- Closes the top of a sheet guard round a router head and holds three suction pipes.
- Datum: the saddle's back (x, outward) and the middle of its width (y).
- The guard is 1.9 mm steel, bent to a U: outer front face at x = 535, outer sides at y = -475 and 374, outside bend radius 3.9 mm. The roof lies on its top edge.
- Pipes of 114.3 mm outside, welded in at (360, 225), (327, -315) and (460, -245).
- An air cylinder rises through the roof's level, out to x = 226. Air lines come in from behind.
- Load: hose pull, and two blast gates of 1.1 kg each.
- Hands touch its edges.
- Ten a year.

The roof can't run back to the saddle, because the air cylinder stands through its level. It starts at x = 265, 39 mm clear of the cylinder, and ends flush with the guard's front. That gives 270 x 849 mm. The rearmost pipe hole still keeps 4.7 mm of metal to the edge.

It is the same 1.9 mm DC01 sheet as the guard, so the two weld evenly. It stays flat: the guard's three walls and the welded pipes stiffen it. The corners follow the guard's 3.9 mm bend, which leaves no tip standing out.

The holes are 114.6 mm, so the pipes slip in with 0.3 mm and need no jig for their position. All is cut by laser in one pass, and the outline's edges are broken by 0.5 mm.

The part in build123d (millimetres):

```python
"""Guard roof. The origin is the middle of its underside, which lies at x = 400, y = -50.5 from the saddle's datum; z is up."""

from build123d import *

T_THIN = 1.9
T_COVER = 2.66
T_BRACKET = 6.35
T_WALL = 12.7
EDGE_BREAK = 0.5  # ground on the cut edges of plates that a hand meets
BEND = {T_THIN: 2, T_COVER: 3, T_BRACKET: 9, T_WALL: 20}  # inside radius by thickness
BEAM_TUBE = (100, 150, 10, 15)
BED_Z = 60
POST_H = 685
BEAM_Z = BED_Z + POST_H
BED_TOP = BEAM_Z + BEAM_TUBE[1]
BLOCK = {35: (48, 7.5, 100, 68, 18, 152, 120, 62, 82, 10, 18), 30: (45, 6, 60, 60, 10, 97.4, 70, 40, 40, 8, 10),
         25: (40, 5.5, 48, 48, 10, 84, 58, 35, 35, 6, 8), 20: (30, 4.6, 44, 44, 8, 77.5, 50.5, 36, 32, 5, 6)}
BAR_T = 25
BAR_GROOVE = 3
X_SEAT_Z = BED_TOP + BAR_T - BAR_GROOVE
CARRIAGE_X = 1610
TOP_X = 175
Y_SEAT = (50, 60)
Y_GROOVE = 5
Y_SCREW_Z = 302
SADDLE_Y = 1425
SADDLE_X = TOP_X + Y_SEAT[1] - Y_GROOVE + BLOCK[30][0]
SADDLE_EAR_Y = (-473, 372)
GUARD_X, GUARD_Z, ROOF_X = (125, 535), (33, 691), 265
HOSE_AT = [(360, 225), (327, -315), (460, -245)]
SPIGOT_D = 114.3
UP = (0, 0, 1)
HANGING = (Align.CENTER, Align.CENTER, Align.MAX)
CUT = Mode.SUBTRACT


def above(points, z=0, frame=Location()):
    """Places on a face that looks up."""
    return [frame * Pos(x, y, z) for x, y in points]


def seen_from(frame, places, sunk=0):
    """The places in the coordinates of a piece that stands at frame, moved down their axes."""
    return [frame.inverse() * place * Pos(0, 0, -sunk) for place in places]


CARRIAGE = Pos(CARRIAGE_X, 0, X_SEAT_Z + BLOCK[35][0])
SADDLE = CARRIAGE * Pos(SADDLE_X, SADDLE_Y, Y_SCREW_Z)
GUARD_Y = (SADDLE_EAR_Y[0] - T_THIN, SADDLE_EAR_Y[1] + T_THIN)
ROOF_Z = GUARD_Z[1] + T_THIN
ROOF = SADDLE * Pos((ROOF_X + GUARD_X[1]) / 2, sum(GUARD_Y) / 2, GUARD_Z[1])


def about(size, middle=0):
    return middle - size / 2, middle + size / 2


def outline(points, plane=Plane.XY):
    """A sketch through corner points; a third number rounds that corner."""
    with BuildSketch(plane) as sketch:
        Polygon(*[p[:2] for p in points], align=None)
        for x, y, radius in (p for p in points if len(p) == 3):
            fillet(sketch.vertices().sort_by_distance((x, y, 0))[0], radius)
    return sketch.sketch


def plate(points, thickness, z=0, mode=Mode.ADD):
    extrude(outline(points, Plane.XY.offset(z)), thickness, dir=UP, mode=mode)


def rectangle(xs, ys, radius=None):
    points = [(xs[0], ys[0]), (xs[1], ys[0]), (xs[1], ys[1]), (xs[0], ys[1])]
    return [(*p, radius) for p in points] if radius else points


def drilled(places, d, depth):
    with Locations(*places):
        Cylinder(d / 2, depth, align=HANGING, mode=CUT)


def dressed_plate(points, thickness):
    """A plate whose outline is broken on both faces."""
    plate(points, thickness)
    chamfer(edges().filter_by(Axis.Z, reverse=True), EDGE_BREAK)


with BuildPart() as roof:
    dressed_plate(rectangle(about(GUARD_X[1] - ROOF_X), about(GUARD_Y[1] - GUARD_Y[0]), BEND[T_THIN] + T_THIN), T_THIN)
    drilled(seen_from(ROOF, above(HOSE_AT, ROOF_Z, SADDLE)), SPIGOT_D + 0.3, T_THIN)

result = roof.part
```
